- Shelf for leads and plugs between the two side walls of a robot's hull. It must keep them off the turning axle shafts. Load: a few hundred grams, shaken.
- The walls are 6 ± 0.25 mm thick and 23 mm apart, face to face.
- Measured from mid-length, both walls have slots at ±48 and ±182 mm: 3.6 mm high, with 8.2 mm of straight length between round ends.
- The end plates stand 386 mm apart.
- Shaft axes run 20 mm below the slots' centre line. One shaft has a fixed steel ring round it, 32 mm across.
- The outer wall is put on after the strip, so it can close over it.
- 1,000 a year.

The load is slight, so thin sheet will do: 3.2 mm ABS, routed. It enters the 3.6 mm slots with 0.2 mm above and below.

The walls trap the strip as they close, and it needs no screws. Four tabs on each long edge do the holding. They are 8 mm wide and 5.6 mm long, so they never stand out of a wall that is only 5.75 mm thick. Small round reliefs at their roots let the shoulders come up square.

Between the walls the strip is 22.3 mm wide. That leaves 0.35 mm a side, for walls that come out thick. Its length of 385 mm leaves 0.5 mm at each end plate.

With its middle on the slots' centre line, the underside lies 18.4 mm above the shaft axes. The steel ring reaches up 16 mm, so 2.4 mm remain.

The model, in build123d:

```python
"""Cable strip. Keeps the leads off the turning shafts."""

from build123d import *

PLATE = 6
THIN = 3.2
OUTER_X, INNER_X, END_Y = 123, 94, 196  # middle planes of the walls
OUTER_BACK = OUTER_X - PLATE / 2
INNER_BACK = INNER_X + PLATE / 2
END_BACK = END_Y - PLATE / 2
STRIP_TAB_Y = (-182, -48, 48, 182)
STRIP_TAB = 8
PLAY = 0.1  # a side, between two routed edges
SHEET_TOLERANCE = 0.25  # of the thickness, as the sheet is bought; it is not faced
SHEET_PLAY = SHEET_TOLERANCE + PLAY
ROUTED_R = 1.6  # inside corners and the reliefs beside tabs, for a 3 mm cutter
TAB_H = 5.6
SIGNS = (-1, 1)


def holes(places, diameter):
    with Locations(*places):
        Circle(diameter / 2, mode=Mode.SUBTRACT)


def shelf(length, tabs, tab):
    """A strip that fits between the two walls, with a tab into each wall at the places given."""
    gap = OUTER_BACK - INNER_BACK - 2 * SHEET_PLAY
    with BuildSketch() as plan:
        Rectangle(gap, length)
        with Locations(*[(0, y) for y in tabs]):
            Rectangle(gap + 2 * TAB_H, tab)
        holes([(s * gap / 2, y + t * (tab / 2 + ROUTED_R)) for y in tabs for s in SIGNS for t in SIGNS], 2 * ROUTED_R)
    return plan.sketch


with BuildPart() as strip:
    extrude(shelf(2 * END_BACK - 1, STRIP_TAB_Y, STRIP_TAB), amount=THIN)

result = strip.part
```
